Fog rises through a robot's mast and must leave about 1.2 m above the floor, to four sides. A moulded floor on the mast forms the lower half of the outlet; this part closes it from above. Datum: the point on the mast's axis where the floor's four joint faces meet, in mm.

- The joint faces rise outward at 15° along four arms at right angles.
- Floor's outline at the joint: arms 167 long, 43.5 wide at the root and 39.2 at the tip, with 15 mm radii between them.
- Locating lip on the floor: 1.5 high, its outer side 2.65 inside that outline.
- Mast bore: 63. The four outlets together must not be narrower.
- The joint is never opened again, and no fog may leak there.
- Disinfectant fog inside, knocks outside; 500 a year.

This is a thin shell with four branches that must match its lower half closely, and moulded ABS does that and takes cement well. The side walls are 2.5 mm thick, so their inside clears the floor's lip by 0.15 mm.

The roofs rise at the same 15 degrees as the joint, 33.5 mm above it, so each passage keeps an even height of 31 mm out to its mouth. The four mouths together have about 4,000 mm², against 3,117 in the mast, so the cap does not throttle the fog. The narrowest place is the floor's spigot inside the mast, with a bore of 58.8 mm and about 2,700 mm². In the middle the roofs run into a flat crown, and their outer edges are rounded by 4 mm.

The mould decides the rest. It opens upward, so the side walls have 1 degree of draft, and it parts along the four rising joint faces. At the mouths, core and cavity close on each other. An upright face would scrape there, so the mouths lean back by 3.5 degrees.

The model, in CadQuery:

```python
"""Head cap, upright as in use. z = 0 is the ground under the robot; the brief's datum lies at x = y = 0, z = 1182.5."""

import math
import cadquery as cq

MOULD_WALL = 2.5
NOZZLE_L = 168
NOZZLE_ROOT_W = 44
NOZZLE_TIP_W = 41
NOZZLE_RISE = 15
NOZZLE_BLEND = 15
HEAD_Z0 = 1180
HEAD_Z1 = 1216
HEAD_CROWN = 5  # the flat between the nozzles' roofs lies this far above their meeting
MOUTH_FOOT, MOUTH_LEAN = NOZZLE_L - 1, 3.5  # the nozzles' mouths lean back, as the cap's cavity shuts on its core there


def tand(a):
    return math.tan(math.radians(a))


def funnel(z):
    """All that lies above four faces which rise from the axis at z as the nozzles do."""
    far = 2 * NOZZLE_L
    rise = far * tand(NOZZLE_RISE)
    profile = [(0, z), (far, z + rise), (far, z + far), (-far, z + far), (-far, z + rise)]
    above = cq.Workplane("XZ").polyline(profile).close().extrude(far - 10, both=True)
    return above.intersect(cq.Workplane("YZ").polyline(profile).close().extrude(far - 10, both=True))


def nozzle_cross(inset):
    """The four nozzles in plan, drawn up with draft; with an inset, their passages, which run out at the tips."""
    root, tip, end = NOZZLE_ROOT_W / 2 - inset, NOZZLE_TIP_W / 2 - inset, NOZZLE_L + (5 if inset else 0)
    corners = [
        (end, -tip), (end, tip), (root, root),
        (tip, end), (-tip, end), (-root, root),
        (-end, tip), (-end, -tip), (-root, -root),
        (-tip, -end), (tip, -end), (root, -root),
    ]
    outline = (
        cq.Sketch()
        .polygon([*corners, corners[0]])
        .vertices(cq.selectors.BoxSelector((-root - 1, -root - 1, -1), (root + 1, root + 1, 1)))
        .fillet(NOZZLE_BLEND + inset)
        .reset()
    )
    return cq.Workplane("XY", origin=(0, 0, HEAD_Z0 - 5)).placeSketch(outline).extrude(100, taper=1)


def head_body(inset):
    def on_roof(e):
        p = e.positionAt(0.5)
        return (
            p.z > HEAD_Z1 - inset
            and abs(e.tangentAt(0.5).z) < 0.5
            and max(abs(p.x), abs(p.y)) < NOZZLE_L - 10
            and p.x**2 + p.y**2 > 25**2
        )

    above_crown = cq.Workplane("XY", origin=(0, 0, HEAD_Z1 + HEAD_CROWN - inset)).box(
        4 * NOZZLE_L, 4 * NOZZLE_L, 4 * NOZZLE_L, centered=(True, True, False)
    )
    body = nozzle_cross(inset).cut(funnel(HEAD_Z1 - inset).intersect(above_crown))
    return body.edges().filter(on_roof).fillet(4 - inset)


def within_mouths():
    """All that lies behind the four mouths, which lean back from the tips of the head's floor."""
    half = MOUTH_FOOT * (1 + tand(NOZZLE_RISE) * tand(MOUTH_LEAN))
    return (
        cq.Workplane("XY", origin=(0, 0, HEAD_Z0 + MOULD_WALL))
        .rect(2 * half, 2 * half)
        .extrude(100, taper=MOUTH_LEAN)
    )


cap = (
    head_body(0)
    .cut(head_body(MOULD_WALL))
    .intersect(funnel(HEAD_Z0 + MOULD_WALL))
    .intersect(within_mouths())
)

result = cap
```
